Design the lower deck of a six-rotor aircraft, which also shares the battery's current among six speed controllers. Measured from its centre, with 0 degrees toward the tail, the arms lie at 30, 90, 150, 210, 270 and 330 degrees. Each stands on it with a foot about 30 mm wide that ends at radius 110 and has two M2.5 threaded seats at 106 mm along the arm's line, 11.5 mm to either side. A flight controller of 46 x 32 mm is taped over the centre, the battery's leads are soldered on at the tail about 61 mm out, and each speed controller's leads about 81 mm out. Hover takes 18 A at 1.6 kg and 33 A at the full 2.4 kg, and full throttle 80 A for seconds, while a landing on one corner pulls or pushes one arm's seats with 104 N in the deck's plane. We need 20,000 a year.

The deck has to carry both load and current, so I make it a circuit board: 1.6 mm FR4 with heavy copper on both faces, which saves a wiring harness. Six lobes, 31 mm wide at their ends, reach to radius 111 and cover the arms' feet. Between them the edge is hollowed to 79.5 mm from the centre, with 22 mm radii at the necks. Each lobe has two 2.9 mm holes for the M2.5 screws. Further in, the ribs between the curved slots are 12 mm wide at the least, and even there 104 N makes only about 5 MPa.

Five of the six bays have two curved slots, 7.5 and 6.5 mm wide. The tail bay has none, because the battery's pads take that place. The slots start 35 mm from the centre, which leaves a whole surface under the controller. Outside them a band over 20 mm wide remains, which shares in feeding the arms. Most of the far arms' current takes the shorter and mostly wider way across the centre and out through the 12 mm ribs, so the copper has to be whole there too.

The model, in build123d:

```python
"""Bottom plate."""

import math
from build123d import *

ARM_ANGLES = (180, 240, 300, 0, 60, 120)
TAIL_ANGLE = 30
DRAFT = 1
INNER_SCREWS, OUTER_SCREWS = (86, 8.5), (106, 11.5)
M25_CLEAR = 2.9
PLATE_T, LOBE_RADIUS, LOBE_HALF, LOBE_FLARE, HOLLOW_AT, HOLLOW_RADIUS = 1.6, 111, 15.5, 6, 79.5, 22
CURVED_SLOTS = ((55, 7.5, 18), (38.5, 6.5, 16))  # radius, width, half angle
SIDES = (1, -1)


def polar(radius, angle):
    return radius * math.cos(math.radians(angle)), radius * math.sin(math.radians(angle))


def turned(point, angle):
    """A point turned about z."""
    c, s = polar(1, angle)
    return (point[0] * c - point[1] * s, point[0] * s + point[1] * c, *point[2:])


def lean(height, angle=DRAFT):
    return height * math.tan(math.radians(angle))


def rounded(corners, radii):
    """A polygon with a radius at each corner."""
    radii = radii if isinstance(radii, (list, tuple)) else [radii] * len(corners)
    face = Face(Wire.make_polygon(corners))
    for corner, radius in zip(corners, radii):
        if radius:
            face = face.fillet_2d(radius, [face.vertices().sort_by_distance((*corner, 0))[0]])
    return face if face.normal_at().Z > 0 else -face


TOP_HOLES = [(x, s * y) for x, y in (INNER_SCREWS, OUTER_SCREWS) for s in SIDES]
POST_HOLES = TOP_HOLES[2:]
LOBES = [angle - TAIL_ANGLE for angle in ARM_ANGLES]


def plate_outline():
    c, s = polar(1, 30)
    run = (LOBE_RADIUS * c + LOBE_HALF * s - HOLLOW_AT) / (c - lean(s, LOBE_FLARE))
    neck = (LOBE_RADIUS - run, LOBE_HALF + lean(run, LOBE_FLARE))
    lobe = [(neck[0], -neck[1]), (LOBE_RADIUS, -LOBE_HALF), (LOBE_RADIUS, LOBE_HALF), neck]
    return rounded([turned(p, angle) for angle in LOBES for p in lobe], [HOLLOW_RADIUS, 1, 1, HOLLOW_RADIUS] * 6)


def plate_holes(holes):
    return [turned(hole, angle) for angle in LOBES for hole in holes]


with BuildPart() as plate:
    with BuildSketch():
        add(plate_outline())
        for radius, width, half in CURVED_SLOTS:
            for angle in range(60, 360, 60):
                SlotArc(Edge.make_circle(radius, Plane.XY, angle - half, angle + half), width, mode=Mode.SUBTRACT)
        with Locations(*plate_holes(POST_HOLES)):
            Circle(M25_CLEAR / 2, mode=Mode.SUBTRACT)
    extrude(amount=PLATE_T)

result = plate.part
```
